The shoulder of a hand-placed surgical arm turns on this shaft. It ties the arm's main link to a brake and an angle encoder.

Distances are from the arm's centre plane, left negative:
- Two ball bearings, bore 12, inner ring 14.8 outside, 5 wide. Their inner faces are at −27.9 and 27.9.
- Link hub, bore 12, from −17 to −1. A loose spacer fills −27.9 to −17.
- Brake hub, bore 12, from 51 to 62.
- Encoder hub, bore 8, from −43 to −35.5.

Link and brake hubs clamp, and each also has a keyway for a 4 × 4 × 10 key, centred at −9 and 55. Link, spacer and left bearing go on from the left.

The brake holds 5 N m. A hard knock on the arm puts 1,000 N across the link hub. Thirty a year, indoors.

Everything left of the link goes on from that side, so the diameters fall toward both ends from one collar. It is turned from 420 stainless bar, and the two keyseats are milled.

The collar is 14 mm in diameter and runs from −1 to 27.9. It seats the link on one side and the right bearing's inner ring on the other, and stays below that ring's 14.8 mm. The 12 mm seats are 0.01 mm under size for the bearings and clamp hubs. The shaft ends flush with the brake hub at 62. On the left it steps down to 8 mm at −34, past the bearing, and ends at −44.

The keyseats are 2.5 mm deep, which leaves a full circle of 9.5 mm. There 5 N m makes 30 MPa of shear. The knock bends the link's seat with 13.9 N m, about 165 MPa on that circle, under the yield of 420 even unhardened.

The model, in CadQuery:

```python
"""J2 shaft."""

import cadquery as cq

LEAD_IN = 0.3
FLANGES = {"F6801": (23, 1.1)}  # diameter, thickness

SHAFT_D = 8
SHAFT_FIT = 0.01
TURRET_SHAFT_D = 12
TURRET_COLLAR_D = 14
KEYS, KEY_L = {TURRET_SHAFT_D: (4, 2.5, 1.8)}, 10  # DIN 6885 A: width, depth in the shaft and in the hub
BRAKE_HIGH = (16, 27)
BRAKE_KEY = 20
ENCODER_H = 8
SIDE_PLATE_Y = (29, 35)
TURRET_SPAN = SIDE_PLATE_Y[0] - FLANGES["F6801"][1]
LINK_Y = (-17, -1)


def keyseat(shaft_d, z):
    """A key's pocket toward +x, in a shaft along z."""
    width, depth, _ = KEYS[shaft_d]
    return (
        cq.Workplane("YZ", origin=(shaft_d / 2 - depth, 0, z))
        .slot2D(KEY_L, width, 90)
        .extrude(shaft_d / 2 + depth)
    )


collar = LINK_Y[1]
hub = sum(LINK_Y) / 2

r, stub, face = (TURRET_SHAFT_D - SHAFT_FIT) / 2, (SHAFT_D - SHAFT_FIT) / 2, SIDE_PLATE_Y[1]
long, short, shoulder = face + BRAKE_HIGH[1], face + ENCODER_H + 1, face - 1
brake_end = [(r, long - LEAD_IN), (r - LEAD_IN, long), (0, long)]
encoder_end = [
    (0, -short),
    (stub - LEAD_IN, -short),
    (stub, -short + LEAD_IN),
    (stub, -shoulder),
    (r - LEAD_IN, -shoulder),
    (r, -shoulder + LEAD_IN),
]

shaft = (
    cq.Workplane("XZ")
    .polyline([
        *encoder_end,
        (r, collar),
        (TURRET_COLLAR_D / 2, collar),
        (TURRET_COLLAR_D / 2, TURRET_SPAN),
        (r, TURRET_SPAN),
        *brake_end,
    ])
    .close()
    .revolve(360, (0, 0, 0), (0, 1, 0))
)
for z in (hub, face + BRAKE_KEY):
    shaft = shaft.cut(keyseat(TURRET_SHAFT_D, z))

result = shaft
```
